We need the shell that carries a hand exoskeleton on the back of the forearm; 100 a year. Datum: wrist end, lowest line of the arm side; x runs toward the elbow.

- The arm rests on an 8 mm foam pad of 54 mm outer radius.
- 25 mm straps pass round at x = 36 and 131, pulling up to about 120 N.
- A metal bridge, 6 mm thick, lies flush with the datum line and leaves at the wrist. It is 10 mm wide at its tail, x = 67, and 18 mm from x = 19 to 2. It brings 11.4 N m. M4 screws enter it from below at x = 6.5, 19 and 61.
- A band anchor bolts below at x = 156 (M4, 9 mm washers). From x = 163 to 170 its wall also bears on the flank toward the little finger, out to 25 mm from the middle; it is cut for a flank that rises 15 mm in 21 from the spine's edge, 12 mm from the middle.
- Two feet, up to 14 mm wide, bear underneath. Their keys, 4 × 8 mm and 1.8 high, lean 45° toward the wrist, with roots at x = 54 and 113.8.

Skin sweats; keep it light.

The shell spreads strap pull over the forearm and gives the bridge a long hold. At 100 a year a mould does not pay, so it is printed in PLA, lying on its spine and without support.

The trough has the pad's 54 mm radius and is 170 mm long and 66 wide, with 10 mm corner radii. Under it runs a flat spine 24 mm wide and 8 deep. The bridge's bed takes 6 mm of that, which leaves a 2 mm floor. There the top and bottom skins meet, so the screws clamp solid plastic instead of infill.

Two wells 16 mm wide lighten the spine. The one at the elbow end also gives the anchor's screw the same 2 mm floor. Two leaning pockets take the keys, with 0.15 mm of play.

Ten 15 mm vents air the flanks. They lie at x = 13, 62, 83, 104 and 156, so that none of them lies under a strap.

The model, in CadQuery:

```python
"""Forearm support.

x = 0 is the wrist end, but x runs toward the fingers here, so the brief's places are negative. z = 0 is the trough's lowest line, and z points to the arm.
"""

from math import cos, radians, sin, sqrt
import cadquery as cq

CLEAR = 4.5
SNUG = 0.15
TAPER, SUPPORT_END = 11, (-18, 0, 91)
SUPPORT_L, SUPPORT_W, SUPPORT_R, SUPPORT_CORNER, SUPPORT_RIM = 170, 66, 54, 10, 10
SPINE_W, SPINE_T, FLANK_RISE, FLOOR_T = 24, 8, 15, 2
VENT_X = (-13, -62, -83, -104, -156)
VENT_Y = 20
VENT_D = 15
VENT_LEAN = 30
WELLS, WELL_W = ((-89, 36), (-156.5, 22)), 16  # middle and length of the wells in the spine
KEY_L, KEY_W, KEY_H = 4, 8, 1.8  # of the two feet's keys
BRIDGE_SCREW, BRACKET_SCREWS, ANCHOR_SCREW = -6.5, (-19, -61), -156  # the middle pair also holds the foot whose key is at x = -54
PLATE_Z = 96
CHANNEL_H = 2
BRIDGE_CORNER = 3
BRIDGE_TAIL = -67
BRIDGE_W = 11
BRIDGE_WIDTHS = ((BRIDGE_TAIL, 10), (-19, 18), (-2, 18), (32, BRIDGE_W))  # along the support's x
BRIDGE_Z = PLATE_Z + CHANNEL_H
BRIDGE_KNEE = (BRIDGE_Z - SUPPORT_END[2]) / sin(radians(TAPER))
ARM_X = -44
BRACKET_T = 10
KEEPER_END = -110


def bridge_plan(front, play=0):
    """The wrist bridge seen square to the support, from its tail as far as front."""
    half = [(x - play * (x == BRIDGE_TAIL), width / 2 + play) for x, width in (*BRIDGE_WIDTHS, (front, BRIDGE_W))]
    points = [(x, -y) for x, y in half] + half[::-1]
    return cq.Sketch().polygon([*points, points[0]]).vertices("<X").fillet(BRIDGE_CORNER).reset()


def key(x, play):
    """The room for the tongue by which a foot is located in the support's floor; its root lies at x. It leans 45 degrees toward the wrist, and so hooks over the floor."""
    half = KEY_L / 2 + play
    return (
        cq.Workplane("XZ", origin=(x, 0, -SPINE_T))
        .polyline([(-half, 0), (half, 0), (half + FLOOR_T, FLOOR_T), (FLOOR_T - half, FLOOR_T)])
        .close()
        .extrude(KEY_W / 2 + play, both=True)
    )


BRACKET_KEY, ANCHOR_KEY = ARM_X - BRACKET_T, KEEPER_END - KEY_L / 2 - KEY_H

half = [(SPINE_W / 2, -SPINE_T), (SUPPORT_W / 2, FLANK_RISE - SPINE_T), (SUPPORT_W / 2, SUPPORT_RIM)]
trough = cq.Workplane("YZ").center(0, SUPPORT_R).circle(SUPPORT_R).extrude(-SUPPORT_L)
outline = (
    cq.Workplane("XY", origin=(-SUPPORT_L / 2, 0, -SPINE_T))
    .rect(SUPPORT_L, SUPPORT_W)
    .extrude(SPINE_T + SUPPORT_RIM)
    .edges("|Z")
    .fillet(SUPPORT_CORNER)
)
support = (
    cq.Workplane("YZ")
    .polyline([*half, *[(-y, z) for y, z in half[::-1]]])
    .close()
    .extrude(-SUPPORT_L)
    .cut(trough)
    .intersect(outline)
)

# vents in both flanks; under each strap the trough is whole from rim to rim
lean = radians(VENT_LEAN)
vents = (
    cq.Workplane(
        cq.Plane(
            origin=(0, VENT_Y, SUPPORT_R - sqrt(SUPPORT_R**2 - VENT_Y**2)),
            xDir=(1, 0, 0),
            normal=(0, -sin(lean), cos(lean)),
        )
    )
    .pushPoints([(x, 0) for x in VENT_X])
    .circle(VENT_D / 2)
    .extrude(1.5 * SPINE_T, both=True)
)
support = support.cut(vents).cut(vents.mirror("XZ"))

# the wrist bridge's bed and two wells; their floor prints solid, and every screw clamps it there
bed = (
    cq.Workplane("XY", origin=(0, 0, FLOOR_T - SPINE_T))
    .placeSketch(bridge_plan(BRIDGE_KNEE, SNUG))
    .extrude(SPINE_T)
)
support = support.cut(bed)
for x, length in WELLS:
    well = (
        cq.Workplane("XY", origin=(x, 0, FLOOR_T - SPINE_T))
        .rect(length, WELL_W)
        .extrude(SPINE_T)
        .edges("|Z")
        .fillet(BRIDGE_CORNER)
    )
    support = support.cut(well)

screws = (
    cq.Workplane("XY")
    .pushPoints([(x, 0) for x in (*BRACKET_SCREWS, BRIDGE_SCREW, ANCHOR_SCREW)])
    .circle(CLEAR / 2)
    .extrude(2 * SPINE_T, both=True)
)
support = support.cut(screws)
for x in (BRACKET_KEY, ANCHOR_KEY):
    support = support.cut(key(x, SNUG))

result = support
```
